A toothed belt, 50 mm wide with a 2.2 mm back, pulls a table deck along. Its ends are gripped below the deck between a grooved jaw and a seat. We have the jaw and want the seat.

Take the flat underside of the deck's hanger plate as datum. The belt's back lies 40.3 mm below it, and its tooth side 42.5 mm. The jaw's flat face comes up to the 42.5 mm level. The hanger is 92 mm wide and 100 mm long. Four M6 screws drop through it at ±32 mm across the belt and ±40 mm along it, pass the seat, and end in the jaw's threads.

The drive may pull 2,000 N through one belt, either way. The seat moves with the deck in dusty air. Annual quantity: 480.

The seat fills the space between hanger and jaw, so it is a block 42.5 mm high. I make it 80 mm wide and 100 mm long, which gives the four screws a rim and keeps it within the hanger.

A way 51 mm wide and 2.2 mm deep runs the whole length of the lower face. It guides the belt's edges with 0.5 mm each side, and its depth equals the belt's back, so the rims meet the jaw and the screws can't crush the belt. The teeth in the jaw take the pull.

That pull acts 42.5 mm below the hanger and tries to tip the clamp: 2,000 x 42.5 / 80 = 1,060 N, shared by two M6 screws. The 100 mm length serves this lever.

Milled 6061 is stiff enough, light on the deck and quick to cut. The 6.6 mm holes are plain, as the threads are in the jaw.

CAD program (CadQuery, mm):

```python
"""Table belt seat, drawn upside down: z = 0 is the face that meets the hanger, and z points down to the jaw."""

from math import pi
import cadquery as cq

CLEAR = {3: 3.4, 4: 4.5, 5: 5.5, 6: 6.6, 8: 9, 10: 11, 12: 13.5, 14: 15.5, 16: 17.5}

PORTAL_Z = 170
BEAM_H = 325
SILL_Z = PORTAL_Z + BEAM_H
BLOCK_H = 30
BELT_W, BELT_T, BELT_PITCH, PITCH_LINE = 50, 2.2, 8, 0.686
TABLE_TEETH = 30
TABLE_R = TABLE_TEETH * BELT_PITCH / (2 * pi) - PITCH_LINE
CLAMP_W, CLAMP_L = 80, 100
STRIP_T = 8
BASE_BEAM_H = 80
BASE_TOP = SILL_Z + BASE_BEAM_H
TABLE_SHAFT_Z = 550
DECK_PAD_T, HANGER_T = 25, 8  # thickness of the pads between the rail blocks and the deck, and of the hanger plate
RAIL_Z = BASE_TOP + STRIP_T
DECK_Z = RAIL_Z + BLOCK_H + DECK_PAD_T
TABLE_SEAT_T = DECK_Z - HANGER_T - TABLE_SHAFT_Z - TABLE_R

BELT_WAY_W = BELT_W + 1

thickness = TABLE_SEAT_T

seat = (
    cq.Workplane("XY")
    .box(CLAMP_W, CLAMP_L, thickness, centered=(True, True, False))
    .faces(">Z")
    .workplane(origin=(0, 0, 0))
    .rect(BELT_WAY_W, CLAMP_L)
    .cutBlind(-BELT_T)
    .rarray(2 * 32, 2 * 40, 2, 2)
    .hole(CLEAR[6])
)

result = seat
```
